- Covers the front of a mobile robot's base between floor and scan gap, and lets two charging contacts through.
- Datum: floor, centre line (left is positive) and the skirt's outer face.
- Contacts: two pads 28 wide x 22 high on the centre line, 88 and 128 above the floor. They stand 1 mm proud of the face. Their carrier, 70 mm wide, ends 12 mm behind it.
- Two mounting blocks bear on the inner face, 40 wide, 145 to 155 high, at -160 and +145.
- Neighbours: corner guard from -240 outward; scanner from +200; deck edge 24 mm behind the face.
- Laser scan gap begins 173 mm above the floor.
- Must clear 20 mm sills.
- Knocks from shoes; indoors.
- 100 a year; no tool above €10,000.

At 100 a year a simple forming mould is enough, so the skirt is thermoformed from ABS and trimmed. That asks for one open side, even walls and draft. The wall is drawn at 3 mm. The returns run 22 mm back with 3 degrees of draft, and stop 2 mm short of the deck's edge. They stiffen the rim, and the front edges are rounded to 5 mm.

The top edge is at 170 mm and grows under 1 mm with the draft, so it stays below the scan gap. The middle, about 204 mm wide, drops to 52 mm to cover the contacts' carrier and still clears a sill. To both sides the lower edge rises to 138 mm.

Two windows of 31 x 25 mm give the pads 1.5 mm of play all round and leave a 15 mm bridge between them. The mounting blocks are glued behind, so no screw shows.

CAD program (build123d, mm):

```python
"""Front skirt. x runs to the left from the centre line, y up from the floor, and z forward out of the outer face."""

import math
from build123d import *

SHELL_TRIM = 0.3
SKIRT_DEPTH = 22
SKIRT_WALL = 3
SKIRT_DRAFT = 3
SKIRT_LOW, ARCH_Z, SKIRT_TOP = 52, 138, 170
END_SKIRT = [(-235, SKIRT_TOP, 6), (-235, ARCH_Z, 6), (-112, ARCH_Z, 40), (-102, SKIRT_LOW, 14), (102, SKIRT_LOW, 14),
             (112, ARCH_Z, 40), (184, ARCH_Z, 6), (184, SKIRT_TOP, 6)]
PAD_Z = (88, 128)
PAD = (28, 22, 15)


def rounded(points, radius=0, plane=Plane.XY):
    """An outline from its corners; a third number is that corner's own radius."""
    with BuildSketch(plane) as outline:
        Polygon(*[point[:2] for point in points], align=None)
        for point in points:
            if size := point[2] if len(point) > 2 else radius:
                fillet(outline.vertices().sort_by_distance((*point[:2], 0))[0], size)
    return outline.sketch


def skirt_form(outline, wall, depth=SKIRT_DEPTH):
    """A skirt as a full body, less the wall: its face at z = 0, its drafted returns behind."""
    with BuildPart() as form:
        for z in (-wall, -depth):
            with BuildSketch(Plane.XY.offset(z)):
                add(rounded(outline))
                if grow := -z * math.tan(math.radians(SKIRT_DRAFT)) - wall:
                    offset(amount=grow)
        loft(ruled=True)
        fillet(form.edges().group_by(Axis.Z)[-1], 5 - wall)
    return form.part


def skirt(outline):
    outside, room = skirt_form(outline, 0), skirt_form(outline, SKIRT_WALL)
    with BuildPart() as cover:
        add(outside)
        add(room, mode=Mode.SUBTRACT)
        with BuildSketch():
            add(rounded(outline))
            offset(amount=SKIRT_DEPTH * math.tan(math.radians(SKIRT_DRAFT)) - SHELL_TRIM)
        extrude(amount=-SKIRT_DEPTH, mode=Mode.INTERSECT)
    return cover.part


with BuildPart() as cover:
    add(skirt(END_SKIRT))
    with BuildSketch():
        with Locations(*[(0, z) for z in PAD_Z]):
            RectangleRounded(PAD[0] + 3, PAD[1] + 3, 4.5)
    extrude(amount=-SKIRT_WALL, mode=Mode.SUBTRACT)

result = cover.part
```
